One side arm joins a palletizing robot's shoulder to its elbow. Datum: shoulder axis and robot's middle plane; x along the arm, y across, z square to both, mm.

- Reducer: face y −315, 260 pilot, twelve M16 on 205, 10 mm pin at x 102.5.
- Motor flange, from outside: face y −345, 310 pilot, eighteen M12 on 345.
- Elbow axle: x 1,270, face y −105, 95 pilot, ten M12 on 165.
- Column reaches y −300, its gauge notch −303; push rod's fork, y ±125; forearm, y ±80, but its gauge post, 180 from the elbow axis, reaches −127.
- Shoulder buffers strike 292 from the axis, y −366. Elbow buffers (M12) seat at (818, −20, −41) and (830, −20, 32), facing −60° and 72°.
- M10 gauges: (105, −322, 280), (1450, −146, 0).
- Cables run inside; M8 pairs for hose boot (1156, −150, −5), 104 apart, and bracket (445, −274, 95), 48 apart.
- Push rod's force, along x in the middle plane: 21 kN held, 46 kN in starts and stops, 92 kN in a crash.
- Indoors; 300 a year.

The arm starts outside the column and must end beside the forearm, so it is cranked inward by 210 mm. That offset governs it. The force runs in the middle plane, while the section at x 476 lies about 354 mm away, so a crash bends it there with 92 x 0.354 = 33 kN m.

A closed box resists this best and leaves room for cables. Walls are 16 mm, and the inner one is up to 8 mm thicker toward the shoulder. Three 14 mm bulkheads, with windows for the cables, keep the box in shape at the bend, under the elbow buffers' horn and at the head. Local stress round the openings is still to be tested.

A356, sand-cast on edge round one core, gives this shape at 300 a year. The motor sits in a walled opening in the hub, and a second opening in the head admits the axle's screws. Both joint faces are milled in one holding, so that shoulder and elbow run parallel.

The model, in build123d:

```python
"""Link arm."""

import math
from dataclasses import dataclass
from functools import cache
from build123d import *

SHOULDER = (350, 910)  # A2, this arm's axis, and A3, the forearm drive's: out from A1, on which the column turns, and above the floor
LINK_L = 1270
DRAFT = 1.5
STOCK = 3  # left on cast faces that are machined
CLOSE_PLAY = 0.02  # off each spigot between a motor and its reducer, whose bore is gauged on the machine: an input gear runs 0.03 off centre at most
LEAD_IN = 1
DOWEL_D = 10
PITCH = {3: 0.5, 4: 0.7, 5: 0.8, 6: 1, 8: 1.25, 10: 1.5, 12: 1.75, 16: 2, 20: 2.5}
CLEAR = {4: 4.5, 5: 5.5, 6: 6.6, 8: 9, 10: 11, 12: 13.5, 16: 17.5, 20: 22, 24: 26}


def polar(radius, angle, centre=(0, 0)):
    return (centre[0] + radius * math.cos(math.radians(angle)), centre[1] + radius * math.sin(math.radians(angle)))


def circle_of(pcd, count, start=0):
    return tuple(polar(pcd / 2, start + 360 * k / count) for k in range(count))


def near(point, y):
    """The plane at (x, z) and y that faces the near side."""
    return Plane((point[0], y, point[1]), (1, 0, 0), (0, -1, 0))


def far(point, y):
    return Plane((point[0], y, point[1]), (1, 0, 0), (0, 1, 0))


def edgewise(point, y, angle):
    """The plane at (x, z) and y that faces this way in the side view."""
    x, z = polar(1, angle)
    return Plane((point[0], y, point[1]), (0, 1, 0), (x, 0, z))


def sideways(point, z, angle):
    """The plane at (x, y) and z that faces this way in the plan."""
    return Plane((*point, z), (0, 0, 1), (*polar(1, angle), 0))


ORIGIN = (0, 0)
LINK_END = (LINK_L, 0)


def eye(centre, radius):
    """In an outline: a round end about this centre."""
    return (*centre, radius, "eye")


def outline(corners, inset=0):
    """A face of lines and tangent arcs through corners (x, y), (x, y, radius) or eye(), anticlockwise."""
    circles = [(Vector(c[0], c[1]), c[2] if len(c) == 4 else 0) for c in corners]
    headings = [math.atan2((b - a).Y, (b - a).X) + math.asin((ra - rb) / (b - a).length) for (a, ra), (b, rb) in zip(circles, circles[1:] + circles[:1])]

    def right(heading):
        return Vector(math.sin(heading), -math.cos(heading))

    arcs = []
    for k, (corner, (centre, radius)) in enumerate(zip(corners, circles)):
        come, turn = headings[k - 1], (headings[k] - headings[k - 1]) % math.tau
        if len(corner) == 3:
            turn = (turn + math.pi) % math.tau - math.pi
            radius = math.copysign(corner[2], turn)
            centre = centre - right(come + turn / 2) * (radius / math.cos(turn / 2))
        arcs.append([centre + right(come + turn * f) * (radius - inset) for f in (0, 0.5, 1)] if radius else [centre])
    edges = []
    for arc, following in zip(arcs, arcs[1:] + arcs[:1]):
        if len(arc) == 3:
            edges.append(Edge.make_three_point_arc(*arc))
        edges.append(Edge.make_line(arc[-1], following[0]))
    return Face(Wire(edges))


def oblong(x0, x1, y0, y1, radius):
    return [(x0, y0, radius), (x1, y0, radius), (x1, y1, radius), (x0, y1, radius)]


def block(corners, height, edge=0, inset=0, slope=DRAFT):
    """An outline drawn up from z = 0 with draft, its top edge rounded."""
    with BuildPart() as body:
        extrude(outline(corners, inset), height, dir=(0, 0, 1))
        draft(body.faces().filter_by(Plane.XY, reverse=True), Plane.XY, slope)
        if edge:
            fillet(body.faces().sort_by(Axis.Z)[-1].edges(), edge)
    return body.part.solid()


def slab(corners, y0, y1, edge=0, inset=0, slope=DRAFT):
    """A side outline (x, z) drawn across the robot from y0 to y1."""
    body = block(corners, abs(y1 - y0), edge, inset, slope)
    return near(ORIGIN, y0) * (body if y1 < y0 else body.mirror(Plane.XY))


def prism(corners, y0, y1):
    """A side outline drawn across the robot without draft."""
    return Solid.extrude(near(ORIGIN, y0) * outline(corners), (0, y1 - y0, 0))


def profile(corners):
    """A half section (radius, z), for revolving about Z."""
    return Plane.XZ * outline(corners)


def rod(plane, d, z0, z1):
    return Solid.make_cylinder(d / 2, z1 - z0, plane.offset(z0))


def boss(plane, d, height, slope=3):
    """A drafted round pad whose top, d across, lies in the plane."""
    return Solid.make_cone(d / 2 + height * math.tan(math.radians(slope)), d / 2, height, plane.offset(-height))


@dataclass(frozen=True)
class Seat:
    """A round face, recess or bore, cut from `above` the plane to `depth` under it. A fit is finished to IT7 and has a lead-in."""

    name: str
    plane: Plane
    d: float
    depth: float = 0
    above: float = 0
    island: float = 0
    fit: bool = False

    def tools(self):
        cut = rod(self.plane, self.d, -self.depth, self.above)
        if self.island:
            return [cut - rod(self.plane, self.island, -self.depth, self.above)]
        if self.fit:
            return [cut + Solid.make_cone(self.d / 2, self.d / 2 + LEAD_IN, LEAD_IN, self.plane.offset(-LEAD_IN))]
        return [cut]


@dataclass(frozen=True)
class Flat:
    """A milled rectangle with the cutter's corners; with `rim`, the rectangle stays and that much round it goes."""

    name: str
    plane: Plane
    length: float
    width: float
    depth: float = 0
    above: float = 0
    radius: float = 10
    rim: float = 0

    def tools(self):
        def prism(more):
            x, y = self.length / 2 + more, self.width / 2 + more
            return self.plane.offset(-self.depth) * Solid.extrude(outline(oblong(-x, x, -y, y, self.radius + more)), (0, 0, self.depth + self.above))

        return [prism(self.rim) - prism(0) if self.rim else prism(0)]


@dataclass(frozen=True)
class Holes:
    """A pattern of holes: "drill", "ream" or "tap". A blind thread is drilled three pitches deeper."""

    name: str
    plane: Plane
    points: tuple
    d: float
    depth: float
    how: str = "drill"
    through: bool = False
    fine: float = 0
    sink: float = 0
    counterbore: tuple = ()

    @property
    def pitch(self):
        return self.fine or PITCH[self.d]

    def places(self, lift=0):
        return [self.plane.location * Pos(x, y, lift) for x, y in self.points]

    def tools(self):
        r, side = self.d / 2, []
        if self.how == "tap" and not self.through:
            side = [(r - self.pitch / 2, -self.depth - 3 * self.pitch), (r - self.pitch / 2, -self.depth)]
        side.append((r, -self.depth))
        if self.sink:
            side += [(r, r - self.sink / 2), (self.sink / 2, 0)]
        elif self.counterbore:
            side += [(r, -self.counterbore[1]), (self.counterbore[0] / 2, -self.counterbore[1])]
        tool = Solid.revolve(profile([(0, side[0][1]), *side, (side[-1][0], 0.5), (0, 0.5)]), 360, Axis.Z)
        return [place * tool for place in self.places()]


def machine(*features):
    """Cuts the features from the part that is being built."""
    add([tool for feature in features for tool in feature.tools()], mode=Mode.SUBTRACT)


def blend(solids, radius=3, mode=Mode.ADD):
    """Joins solids to the part that is being built, with a fillet where they meet it."""
    add(solids, mode=mode)
    fillet(edges(Select.NEW), radius)


@dataclass(frozen=True)
class Reducer:
    """A cycloidal reducer. z = 0 is the seat of its case, and the motor is toward +z; each pair is from, to."""

    case_d: float
    case_z: tuple
    flange_d: float
    flange_z: tuple
    case_holes: tuple
    case_screw: int
    carrier_d: float
    carrier_z: tuple
    carrier_holes: tuple
    carrier_screw: int
    disc_z: tuple
    input_d: float
    crank_r: float
    bearing: tuple
    dowel: tuple
    bore: float = 0


ARM_GEAR = Reducer(310, (-70, 40), 375, (0, 30), circle_of(345, 18), 12, 260, (-80, 55), circle_of(205, 12, 15), 16, (-37, -5), 50, 68, (260, 290, 20), (102.5, 0))
BUFFER_STUD = (12, 18)
GAUGE_THREAD, GAUGE_REACH = 10, 19  # a gauge cartridge: its thread, and from its seat to the link that passes it
CABLE_BUSH = 50  # its hole


def pair(spacing):
    return ((0, spacing / 2), (0, -spacing / 2))


def dowel_hole(plane, gear, depth):
    return Holes("dowel hole", plane, (gear.dowel,), DOWEL_D, depth, "ream", through=True)


def buffer_seat(plane):
    return Holes("buffer stud", plane, (ORIGIN,), BUFFER_STUD[0], BUFFER_STUD[1] + 3, "tap")


def gauge_port(plane, wall):
    """An axis is mastered where the cartridge's pin, pushed by the gauge, sinks deepest into the notch of the next link."""
    return Holes("gauge cartridge", plane, (ORIGIN,), GAUGE_THREAD, wall, "tap", through=True)


PILOT_DEPTH = 5
CHEEK_OUT = 300
GEAR_SEAT_Y = 260
A2_GAUGE_AT = (105, 280)  # on the link arm; it stands over the notch when the arm is upright
A2_NOTCH = near((SHOULDER[0] - A2_GAUGE_AT[1], SHOULDER[1] + A2_GAUGE_AT[0]), -CHEEK_OUT - 3)
LINK_ROWS = [
    (-452, -312, -250, 250),
    (-452, -312, -228, 240),
    (-448, -308, -191, 219),
    (-425, -283, -159, 208),
    (-380, -236, -142, 206),
    (-328, -180, -136, 204),
    (-286, -132, -138, 196),
    (-266, -108, -148, 181),
    (-262, -104, -160, 160),
]
LINK_WALL, LINK_EDGE, LINK_CROWN = 16, 36, 2600
LINK_LINING = (8, 8, 8, 8, 7, 4, 1, 0, 0)  # at each section, so much more on the inner wall, which the push rod's force presses most
HUB_FACE = -GEAR_SEAT_Y - ARM_GEAR.carrier_z[1]
HUB_FLOOR, HUB_OPENING = -350, 398
HUB_PAD, HUB_PILOT = 410, 8  # the pad backs the whole floor, out to its wall
HEAD_FACE, HEAD_FLOOR = -105, -150
AXLE_FLANGE, AXLE_PILOT = 200, 95
HEAD_OPENING = [(1120, -88, 25), eye((LINK_L + 14, 6), 112), (1120, 112, 25)]
CABLE_ENTRY = [eye((664, 20), 32), eye((722, 20), 32)]
A2_CARRIER_SCREWS = Holes("carrier screws", near(ORIGIN, HUB_FLOOR), ARM_GEAR.carrier_holes, CLEAR[16], HUB_FACE - HUB_FLOOR, through=True)
A2_DOWEL = dowel_hole(A2_CARRIER_SCREWS.plane, ARM_GEAR, A2_CARRIER_SCREWS.depth)
A2_FLANGE_SCREWS = Holes("motor flange screws", near(ORIGIN, HUB_FLOOR + PILOT_DEPTH), ARM_GEAR.case_holes, 12, 22, "tap")
AXLE_SCREWS = Holes("axle screws", near(LINK_END, HEAD_FLOOR), circle_of(165, 10), CLEAR[12], HEAD_FACE - HEAD_FLOOR, through=True)
BOOT_SCREWS = Holes("hose boot screws", near((1156, -5), HEAD_FLOOR), pair(104), 8, 19, "tap")
BRACKET_HOLES = ((-24, 0), (24, 0))
LINK_BRACKET_SCREWS = Holes("cable bracket screws", far((445, 95), -274), BRACKET_HOLES, 8, 19, "tap")
A3_GAUGE_R, A3_GAUGE_Y, A3_GAUGE_WALL = 180, -146, 14
A3_GAUGE = gauge_port(near((LINK_L + A3_GAUGE_R, 0), A3_GAUGE_Y), A3_GAUGE_WALL)
LINK_BUSH = Seat("cable bush", far((580, 0), -240), CABLE_BUSH, 50)
HORN_X, HORN_Y, HORN_TOP = 824, -20, 20  # the forearm's belly and its tail each meet a buffer on this horn
HORN_FACES = [((818, -41), -60), ((830, 32), 72)]
ELBOW_BUFFERS = [buffer_seat(edgewise(seat, HORN_Y, angle)) for seat, angle in HORN_FACES]
HUB_BORE = 160  # the oil passes here; it is bored with the carrier's pilot, and the motor flange's spigot is cut true to it
WELL_WALL, WELL_BUSH = 16, edgewise(polar(HUB_OPENING / 2 + 1, -20), -400, 160)  # the wall round the hub's opening, and the A2 motor's leads through it
BULKHEAD_T, BULKHEADS = 14, {400: (-378, -20, 64), HORN_X: (-245, 10, 70), 1108: (-195, -5, 66)}
STOP_LUG, STOP_LUG_Y, STOP_LUG_TIP = (-25, 45), -366, 328  # from and to along the arm; its middle; its tip from the axis
A2_GAUGE = gauge_port(near(A2_GAUGE_AT, A2_NOTCH.origin.Y - GAUGE_REACH), 13)  # on a rib of its own, which no buffer strikes
LINK_CUTS = [
    Seat("hub face", far(ORIGIN, HUB_FACE + HUB_PILOT), HUB_PAD + 14, above=12),
    Seat("carrier pilot", far(ORIGIN, HUB_FACE + HUB_PILOT), ARM_GEAR.carrier_d, HUB_PILOT, fit=True),
    Seat("hub bore", far(ORIGIN, HUB_FACE), HUB_BORE, HUB_FACE - HUB_FLOOR + STOCK + 1, fit=True),
    Seat("axle seat", far(LINK_END, HEAD_FACE), AXLE_FLANGE + 2, above=8),
    Seat("axle pilot", far(LINK_END, HEAD_FACE), AXLE_PILOT, PILOT_DEPTH + 1, fit=True),
    Seat("bracket pad", LINK_BRACKET_SCREWS.plane, 118, above=8),
    LINK_BRACKET_SCREWS,
    Seat("hub floor", near(ORIGIN, HUB_FLOOR), 390, above=STOCK + 1),
    Seat("motor flange seat", near(ORIGIN, HUB_FLOOR), 390, PILOT_DEPTH, island=ARM_GEAR.case_d - CLOSE_PLAY),
    A2_CARRIER_SCREWS,
    A2_DOWEL,
    A2_FLANGE_SCREWS,
    Seat("head floor", near(LINK_END, HEAD_FLOOR), 190, above=STOCK + 1),
    Flat("hose boot pad", near((1170, -5), HEAD_FLOOR), 64, 128, above=STOCK + 1),
    AXLE_SCREWS,
    BOOT_SCREWS,
    Seat("gauge face", A3_GAUGE.plane, 28, above=38),
    A3_GAUGE,
    Flat("gauge lug's back", far((LINK_L + 192, 0), A3_GAUGE_Y + A3_GAUGE_WALL), 70, 96, above=22),
    Seat("bush face", LINK_BUSH.plane, 84, above=STOCK + 2),
    LINK_BUSH,
    Flat("horn's top", far((HORN_X, -8), HORN_TOP), 130, 150, above=2 * STOCK),
    *ELBOW_BUFFERS,
    Seat("gauge face", A2_GAUGE.plane, 26, above=16),
    A2_GAUGE,
]


def link_half_section(x, y0, y1, z, inset):
    """From the parting on the outer face, over the edge at z, to the parting on the inner face: both faces crowned."""
    way, r, crown, lean = math.copysign(1, z), LINK_EDGE - inset, LINK_CROWN - inset, math.radians(1)
    rise = math.asin((abs(z) - LINK_EDGE + crown * math.sin(lean)) / (crown - r))
    edges, tips = [], []
    for y, inward in ((y0 + inset, 1), (y1 - inset, -1)):
        face = [Vector(x, y + inward * crown * (math.cos(lean) - math.cos(a)), way * crown * (math.sin(a) - math.sin(lean))) for a in (lean, (lean + rise) / 2, rise)]
        corner = [face[2] + Vector(0, inward * r * (math.cos(rise) - math.cos(a)), way * r * (math.sin(a) - math.sin(rise))) for a in (rise, math.pi / 4, math.pi / 2)]
        edges += [Edge.make_three_point_arc(*face), Edge.make_three_point_arc(*corner)]
        tips.append(corner[2])
    return [*edges[:2], Edge.make_line(*tips), *edges[:1:-1]]


def link_body(inset=0, lining=(0,) * len(LINK_ROWS)):
    """The lofted arm with its round hub and head."""
    step = LINK_L / (len(LINK_ROWS) - 1)
    halves = [[link_half_section(k * step, y0, y1 - lining[k], z, inset) for z in (z1, z0)] for k, (y0, y1, z0, z1) in enumerate(LINK_ROWS)]
    arm = Solid.make_loft([Wire(rear + front) for rear, front in halves])
    faces = [face for face in arm.faces() if face.geom_type != GeomType.PLANE]
    faces += [Face.revolve(edge, 180, Axis((0, 0, 0), (0, -1, 0))) for edge in halves[0][0]]
    faces += [Face.revolve(edge, 180, Axis((LINK_L, 0, 0), (0, 1, 0))) for edge in halves[-1][0]]
    return Solid(Shell(faces)).fix()


def peaked(plane, d, height):
    """A round pad or print on the parting, its face peaked for draft."""
    gable = Plane.YZ.offset(-d) * outline([(-d, -height), (d, -height), (d, -d / 90), (0, d / 90), (-d, -d / 90)])
    return rod(plane, d, -height, d) & plane * Solid.extrude(gable, (2 * d, 0, 0))


def link_horn():
    (front, a), (rear, b) = HORN_FACES
    side = [polar(39, a - 90, front), polar(70, a + 90, front), polar(56, b - 90, rear), polar(48, b + 90, rear), (HORN_X - 41, 0)]
    root = Solid.extrude(Plane.YZ.offset(HORN_X - 60) * outline([(-200, -105), (-88, -18), (-88, 18), (-200, 105)]), (120, 0, 0))
    half = block(oblong(HORN_X - 50, HORN_X + 48, -198, HORN_TOP + STOCK, 8), 110, slope=1.2)
    return (prism(side, -200, 30) + root) & (half + half.mirror(Plane.XY))


@cache
def link_skin():
    with BuildPart() as skin:
        add(link_body())
        blend(peaked(far(ORIGIN, HUB_FACE + HUB_PILOT + STOCK), HUB_PAD, 30))
        blend(peaked(far(LINK_END, HEAD_FACE + STOCK), 230, 20))
        add(block([eye((335, -320), 6), (450, -305, 20), eye((560, -274), 6), (410, -268, 30)], 125))  # the bracket's pad runs out in slopes
        lug = Pos(0, 0, 195) * block(oblong(*STOP_LUG, STOP_LUG_Y - 42, STOP_LUG_Y + 40, 10), STOP_LUG_TIP - 195, edge=6)
        blend([lug, lug.mirror(Plane.XY)], 12)  # stop lugs
        x, y, z = A2_GAUGE.plane.origin
        add(Pos(x, y, 80) * block(oblong(-25, 25, -16, 16, 8), z + 18 - 80, edge=3, slope=1.1))  # gauge rib
        nose = profile([(0, 140), (42, 140), (11, 212, 9), (0, 213)])
        blend(Plane((LINK_L, -150, 0), (0, 1, 0), (1, 0, 0)) * Solid.revolve(nose, 360, Axis.Z))  # gauge lug
        add([link_horn(), peaked(LINK_BUSH.plane.offset(STOCK), 74, 34)])
    return skin.part


@cache
def link_room():
    with BuildPart() as room:
        add(link_body(LINK_WALL, LINK_LINING))
        add(rod(near(ORIGIN, 0), HUB_OPENING + 2 * WELL_WALL, 300, 460), mode=Mode.SUBTRACT)
        add([Pos(x, -280, 0) * Box(BULKHEAD_T, 400, 500, mode=Mode.PRIVATE) for x in BULKHEADS], mode=Mode.SUBTRACT)
        add(slab([(1104, -96, 5), eye(LINK_END, 116), (1104, 110, 5)], -110, HEAD_FLOOR - STOCK), mode=Mode.SUBTRACT)
        extrude(outline([(768, -222), (880, -182), (905, -130), (768, -130)]), 220, both=True, mode=Mode.SUBTRACT)  # the wall is doubled under the horn
        r = HUB_OPENING / 2
        add(near(ORIGIN, 0) * Solid.revolve(profile([(0, STOCK - HUB_FLOOR), (r, STOCK - HUB_FLOOR, 3), (r, 490), (0, 496)]), 360, Axis.Z))
        add([rod(sideways((x, y), z, 0), d, -BULKHEAD_T, BULKHEAD_T) for x, (y, z, d) in BULKHEADS.items()])
        add([rod(WELL_BUSH, CABLE_BUSH - 1, -30, 0), rod(WELL_BUSH, CABLE_BUSH + 16, 0, 10)])
        add(peaked(far(ORIGIN, -270), HUB_BORE - 2 * STOCK, 95))
        add(boss(far((HORN_X, -3), -115), 26, 110, slope=4))  # cores out the horn's root
        add(slab(HEAD_OPENING, -300, -215))
        add(slab(CABLE_ENTRY, -120, -275))
    return room.part


with BuildPart() as link:
    add(link_skin())
    add(link_room(), mode=Mode.SUBTRACT)
    machine(*LINK_CUTS)

result = link.part
```
